- Closes the top of a robot's base over its plastic covers, below the lifting deck.
- Datum: the robot's middle; x rearward, y sideways (mm).
- Covers' top outline: 898 x 626, corners 169.
- Eight M5 screws from above: (-118, ±278), (-318, ±95), (203, ±278), (360, ±250).
- Moving parts that pass through: lift lugs with their links at x -273 and 202, within y 148 to 190 on both sides, 46 long; guide sleeves of 60 at (160, ±256).
- Battery and tray lift out: x -195 to 254, 328 wide, 296 behind x 168. A smaller lid closes this, with M4 screws at (-191, ±100) and (120, ±159). Near these screws the tray starts at x -176 and the battery is 290 wide.
- Cable grommet: hole of 40 at (318, 0). Sensor lead with a sleeve of 7 at (436, -8).
- Above: 16 to the deck's plate, of which a folded bellows takes 14.
- 300 a year.

Only 2 mm remain between the covers and the folded bellows, so the lid is 2 mm sheet with no ribs or folds. It carries little but itself. I take 5052 aluminium, laser cut and powder coated; steel would weigh nearly three times as much on a piece this large.

The outline follows the covers' top edge, and eight 5.5 mm holes take the screws.

Each moving part gets its own close opening, since the bellows keeps dirt out only round the edge. The lugs' openings are 56 x 49 mm, 5 mm clear at each end and at least 3 at the sides. The rear two run 3 mm into the middle opening, so on that side only the smaller lid's edge bounds them, and it must end short of y 148. The sleeves' are 66 mm, 3 clear all round.

The stepped middle opening passes tray and battery. Four round tabs reach into it to carry the smaller lid's screws; they end 5 mm short of the tray and 4 short of the battery. Two millimetres are too thin for a good M4 thread, so the tabs have 7.1 mm holes for pressed-in threaded inserts.

The part in FreeCAD (millimetres):

```python
"""Lid."""

import math
import FreeCAD as App
import Part
from FreeCAD import Vector

SIDES = (-1, 1)  # left, right
CLEAR = {3: 3.4, 4: 4.5, 5: 5.5, 6: 6.6, 8: 9, 10: 11}  # ISO 273 clearance holes
PLATE = 20  # thickness of the lift's lugs and arms
SHELL_X, SHELL_Y, SHELL_R = 280, 144, 172  # centres and radius of the corners, at the skirt
SKIRT_Z, COVER_TOP = 50, 227
COVER_DRAFT = 1
LID_T = 2
SERVICE_X = (-195, 254)
SERVICE_Y = (164, 148)
SERVICE_STEP = 168
SERVICE_SCREWS = [(x, s * y) for x, y in ((-191, 100), (120, 159)) for s in SIDES]
SERVICE_TAB = 20
INSERT_D = 7.1
SEAM_LEAD_AT = (436, -8)
SEAM_SPIGOT = (7, 5)
END_PLAY = 0.2
STROKE = 60
SHAFT_X = (-210, 265)
LEVER = 70
ARM_Y = 180
COLLAR_T = 1
ROD_T = 15
LUG_W = 46
GUIDE_X = 160
GUIDE_Y = 256
GUIDE_D = 60
SWING = math.degrees(math.asin(STROKE / 2 / LEVER))  # of a lever, each way from level
LEVER_TURN = 180 + SWING  # lowered
FRONT_PILLARS = [(x, s * y) for x, y in ((-118, 278), (-318, 95)) for s in SIDES]
REAR_PILLARS = [(x, s * y) for x, y in ((203, 278), (360, 250)) for s in SIDES]
GROMMET_AT, GROMMET_D = (318, 0), 40


def polar(r, degrees, about=(0, 0)):
    return about[0] + r * math.cos(math.radians(degrees)), about[1] + r * math.sin(math.radians(degrees))


def both_sides(x, y):
    return [(x, s * y) for s in SIDES]


def shell_r(z):
    return SHELL_R - (z - SKIRT_Z) * math.tan(math.radians(COVER_DRAFT))


def round_corners(shape, radius):
    return shape.makeFillet(radius, [e for e in shape.Edges if e.BoundBox.ZLength > LID_T / 2])


def plan(half_length, half_width, radius):
    box = Part.makeBox(2 * half_length, 2 * half_width, LID_T, Vector(-half_length, -half_width, 0))
    return round_corners(box, radius)


LUG_X = [polar(LEVER, LEVER_TURN)[0] + x for x in SHAFT_X]
ROD_Y = PLATE / 2 + COLLAR_T + ROD_T / 2 + END_PLAY  # from the middle of a lug to the middle of its link


def service_opening():
    """Wide over the boards and the battery's flanges, narrow between the rear lugs."""
    (front, rear), (wide, narrow) = SERVICE_X, SERVICE_Y
    opening = Part.makeBox(SERVICE_STEP - front, 2 * wide, LID_T, Vector(front, -wide, 0))
    opening = opening.fuse(Part.makeBox(rear - front, 2 * narrow, LID_T, Vector(front, -narrow, 0)))
    return round_corners(opening.removeSplitter(), 6)


def service_tab(x, y):
    r = SERVICE_TAB / 2
    screw = Vector(x, y, 0)
    back = Vector(-r, 0, 0) if x < 0 else Vector(0, math.copysign(r, y), 0)  # into the lid
    side = Vector(-back.y, back.x, 0)
    end = Part.Arc(screw + side, screw - back, screw - side).toShape()
    sides = Part.makePolygon([screw - side, screw - side + back, screw + side + back, screw + side])
    return Part.Face(Part.Wire([end] + sides.Edges)).extrude(Vector(0, 0, LID_T))


lid = plan(SHELL_X + shell_r(COVER_TOP), SHELL_Y + shell_r(COVER_TOP), shell_r(COVER_TOP))
lid = lid.cut(service_opening())
lid = lid.fuse([service_tab(x, y) for x, y in SERVICE_SCREWS]).removeSplitter()  # tabs for the service lid

lug_slot = plan((LUG_W + 10) / 2, ROD_Y + 6, 4)
cuts = [lug_slot.translated(Vector(x, y, 0)) for lug_x in LUG_X for x, y in both_sides(lug_x, ARM_Y - ROD_Y / 2 - 1)]
for diameter, points in (
    (GUIDE_D + 6, both_sides(GUIDE_X, GUIDE_Y)),
    (INSERT_D, SERVICE_SCREWS),
    (GROMMET_D, [GROMMET_AT]),
    (SEAM_SPIGOT[0] + 0.5, [SEAM_LEAD_AT]),
    (CLEAR[5], FRONT_PILLARS + REAR_PILLARS),
):
    for x, y in points:
        cuts.append(Part.makeCylinder(diameter / 2, LID_T + 2, Vector(x, y, -1)))
lid = lid.cut(cuts).removeSplitter()

result = lid
Part.show(result)
```
